A robot's battery pack, 124 x 71 x 42 mm, lies on its flat top deck, and needs a cover that doubles as the table for a 50 kg payload. None of that weight may reach the pack. The pack sits in a foam cradle 10 mm high, and a foam pad, 100 x 50 mm and 9 mm thick, is squeezed between pack and cover. Take the pack's centre as the datum, with its long side across the robot: a 40 mm cable hole in the deck is centred 42 mm in front of it and must be covered too, with room for the plug on the pack's front face. Four M3 threads in the deck form a rectangle 175 mm across and 90 mm deep, centred 21 mm in front of the datum. A lidar in front looks across at 54 mm above the deck and higher. It is for indoor use, 300 a year, and labs remove it to change the pack.

The cover must stand on the deck by itself and stay under the lidar's view, so it is 50 mm high, 157 mm across and 128 mm deep. Inside, 6 mm remain above the pack and about 47 mm in front of it for plug and leads.

It is one 2 mm blank of 5052, laser cut and folded, which needs no tooling at 300 a year; this alloy bends well at the 2 mm inside radius. The side walls end in 15 mm feet with the four screw holes. The front and rear walls stop 0.5 mm above the deck, so the feet seat without rocking. The corners stay open and need no welding.

Count only the side walls, 153 mm apart, as supports. With 490 N spread over the lid, 0.026 MPa × 153² / 8 / 0.67 = 114 MPa, under the yield of about 190 MPa, and the lid sags about 4 mm. That stays short of the pack, but a 9 mm pad more than fills the 6 mm above it, so any sag would squeeze the foam further and bring some of the load to the pack, where none may go. The pad's designer is therefore asked for one of 1.5 mm, stuck under the lid, which leaves 6 - 4 - 1.5 = 0.5 mm free under the loaded lid. This pad no longer presses the pack down, but the cradle still keeps the pack in its place: the pack can rise by 6 - 1.5 = 4.5 mm at most, and the cradle is 10 mm high. The front and rear walls stiffen the lid further. Powder coating protects it from scratches.

CAD program (CadQuery, mm):

```python
"""Battery box. The origin is on the deck, midway between the four screws and 21 mm in front of the pack's centre; the front is at -y."""

import cadquery as cq

CLEAR = {2.5: 2.9, 3: 3.4, 4: 4.5, 5: 5.5}
BOX = (157, 128, 50)
BOX_T = 2
BOX_BEND = 2
BOX_FOOT, BOX_SCREWS = 15, (175, 90)
BOX_BOTTOM = 0.5  # the front and rear wall end this far above the deck
BOX_FLAT = (BOX[0] - 2 * (BOX_BEND + BOX_T), BOX[1] - 2 * (BOX_BEND + BOX_T))  # the lid between its bends


def make_battery_box():
    width, depth, height = BOX
    outer = BOX_BEND + BOX_T
    hat = (
        cq.Workplane("XZ")
        .moveTo(0, height)
        .hLineTo(width / 2 - outer)
        .tangentArcPoint((outer, -outer))
        .vLineTo(BOX_T + BOX_BEND)
        .tangentArcPoint((BOX_BEND, -BOX_BEND))
        .hLineTo(width / 2 + BOX_FOOT)
        .vLineTo(0)
        .hLineTo(width / 2 - BOX_T + outer)
        .tangentArcPoint((-outer, outer))
        .vLineTo(height - BOX_T - BOX_BEND)
        .tangentArcPoint((-BOX_BEND, BOX_BEND))
        .hLineTo(0)
        .mirrorY()
        .extrude(BOX_FLAT[1] / 2, both=True)
    )
    channel = (
        cq.Workplane("YZ")
        .moveTo(0, height)
        .hLineTo(depth / 2 - outer)
        .tangentArcPoint((outer, -outer))
        .vLineTo(BOX_BOTTOM)
        .hLineTo(depth / 2 - BOX_T)
        .vLineTo(height - BOX_T - BOX_BEND)
        .tangentArcPoint((-BOX_BEND, BOX_BEND))
        .hLineTo(0)
        .mirrorY()
        .extrude(BOX_FLAT[0] / 2, both=True)
    )
    holes = cq.Workplane("XY").rarray(*BOX_SCREWS, 2, 2).circle(CLEAR[3] / 2).extrude(BOX_T)
    return hat.union(channel).cut(holes)


result = make_battery_box()
```
